- Two of these hold the folding carrying handle on the roof of a 6 kg clock.
- Datum: roof centre, x outward, z up from the roof plate.
- The handle's leg is 5 × 5 mm with its outer face at x = 40. It ends square, 2.5 mm beyond its pivot, and must swing down both ways over the plate.
- A 0.5 mm spring washer lies between leg and block. A 2.5 mm pin, fixed in the leg, stands 4.5 mm beyond the washer.
- The roof is 2 mm thick. An M3×6 screw comes up through it at x = 51.5.
- A push-button 4 mm across stands at x = 62 on one side.
- Worst load: 82.5 N upward on each pin.
- Needed: 120 a year.

The leg's square end sweeps a radius of √2 × 2.5 = 3.54 mm, so the pivot sits 4 mm above the roof. The pin runs in a 2.6 mm hole, 5.5 deep, with 2.2 mm of metal over it in a block 7.5 high.

The pull tips the block about its outer end. With a length of 16 mm the screw has 5 mm of foot beyond it, and takes 82.5 × 13.75 / 5 = 227 N, easy for M3. A shorter foot would raise that. The end at x = 56.5 still clears the button.

The M3 hole is 5.6 deep for the 4 mm of screw that gets through the roof, and doesn't break through the top. Pin hole and thread stay 4 mm apart.

C360 brass bar, 10 mm wide, is sawn, milled, drilled and tapped, then gilded.

CAD program (OpenSCAD, mm):

```openscad
// Handle block. Its inner face is at x = 0 here, which is x = 40.5 from the roof's centre.

$fn = 96;

HANDLE_AXIS = 4;
BLOCK_L = 16;
BLOCK_W = 10;
BLOCK_H = 7.5;
BLOCK_SCREW = 11;

eps = 0.01;

difference() {
    translate([0, -BLOCK_W / 2, 0])
        cube([BLOCK_L, BLOCK_W, BLOCK_H]);

    translate([-eps, 0, HANDLE_AXIS])
        rotate([0, 90, 0])
            cylinder(d = 2.6, h = 5.5 + eps);

    translate([BLOCK_SCREW, 0, -eps])
        cylinder(d = 3, h = 5.6 + eps);
}
```
